Background: a forklift's 5 kW traction motor turns its wheel through a spur stage running in oil. This is the small gear on the motor shaft.

Requirements:
- Shaft seat 22.04 mm in diameter and 25 mm long, behind a 25 mm shoulder. Its key is 6 x 6 mm and 22 mm long, in a seat 3.5 mm deep.
- Mating gear: 85 teeth, module 2.5, 20°, on a parallel axis 130 mm away. Its face is 25 mm wide and level with the seat.
- The chamber ends 3 mm beyond the shaft's end.
- Torque 21 N m continuous and 55 N m peak, in both directions, at up to 2,230 rpm.
- No play on the shaft: the truck reverses and brakes through this gear.
- 240 a year.

The centre distance sets the teeth: 2 x 130 / 2.5 - 85 = 19. That is enough to avoid undercut at 20°.

At peak the tooth force is 55 / 0.02375 = 2.3 kN. Over the full 25 mm of the seat, bending at the root is 2,300 / (25 x 2.5 x 0.314) = 117 MPa. 42CrMo4, hardened and ground, carries that in both directions and resists wear. A separate hub is not needed, so the gear is a plain ring as long as its seat.

The 22 mm bore is 0.04 mm smaller than the shaft. Shrunk on, it cannot rock when the drive reverses, and the key backs it up. The keyway leaves 0.3 mm above the key and, at its corners, 6.5 mm of steel below the tooth roots.

Each tooth is 0.12 mm thinner than half the pitch, for backlash. The blank is turned, hobbed and broached before hardening.

The model, in CadQuery:

```python
"""Drive pinion. z runs along the shaft toward its free end; the shaft's shoulder is at z = 22."""

import math
import cadquery as cq

EDGE = 0.6  # chamfer on turned pieces
BACKLASH = 0.12
DRIVE_M = 2.5
DRIVE_TEETH = (19, 85)
GEAR_Z = 22
GEAR_W = 25


def polar(r, angle):
    return r * math.cos(math.radians(angle)), r * math.sin(math.radians(angle))


def toothed(module, teeth, z0, z1):
    """Involute spur teeth, 20 degrees, with one tooth on +x."""
    pitch = module * teeth / 2
    base, root, tip = pitch * math.cos(math.radians(20)), pitch - 1.25 * module, pitch + module

    def involute(a):
        return math.tan(a) - a

    def flank(r, k, s):
        half = (math.pi * module / 2 - BACKLASH) / (2 * pitch) + involute(math.radians(20)) - involute(math.acos(min(base / r, 1)))
        return polar(r, 360 * k / teeth + s * math.degrees(half))

    middle = (base + tip) / 2 - module / 6
    outline = cq.Workplane("XY", origin=(0, 0, z0)).moveTo(*flank(root, 0, -1))
    for k in range(teeth):
        outline = (
            outline.lineTo(*flank(base, k, -1))
            .threePointArc(flank(middle, k, -1), flank(tip, k, -1))
            .lineTo(*flank(tip, k, 1))
            .threePointArc(flank(middle, k, 1), flank(base, k, 1))
            .lineTo(*flank(root, k, 1))
            .lineTo(*flank(root, k + 1, -1))
        )
    return outline.close().extrude(z1 - z0)


def gear_blank(module, teeth, bore, z0, z1):
    """A turned ring with chamfered ends, left 1 mm oversize outside the tooth tips."""
    inner, outer = bore / 2, module * (teeth + 2) / 2 + 1
    bevel = EDGE + 1
    return (
        cq.Workplane("XZ")
        .polyline([
            (inner + EDGE, z0),
            (outer - bevel, z0),
            (outer, z0 + bevel),
            (outer, z1 - bevel),
            (outer - bevel, z1),
            (inner + EDGE, z1),
            (inner, z1 - EDGE),
            (inner, z0 + EDGE),
        ])
        .close()
        .revolve(360, (0, 0), (0, 1))
    )


def keyway(key, z0, z1):
    d, width, high, depth = key
    return cq.Workplane("XY", origin=(0, 0, z0)).box(
        d / 2 - depth + high + 0.3, width, z1 - z0, centered=(False, True, False)
    )


PINION_KEY = (22, 6, 6, 3.5)

z0, z1 = GEAR_Z, GEAR_Z + GEAR_W

result = (
    toothed(DRIVE_M, DRIVE_TEETH[0], z0, z1)
    .intersect(gear_blank(DRIVE_M, DRIVE_TEETH[0], PINION_KEY[0], z0, z1))
    .cut(keyway(PINION_KEY, z0, z1))
)
```
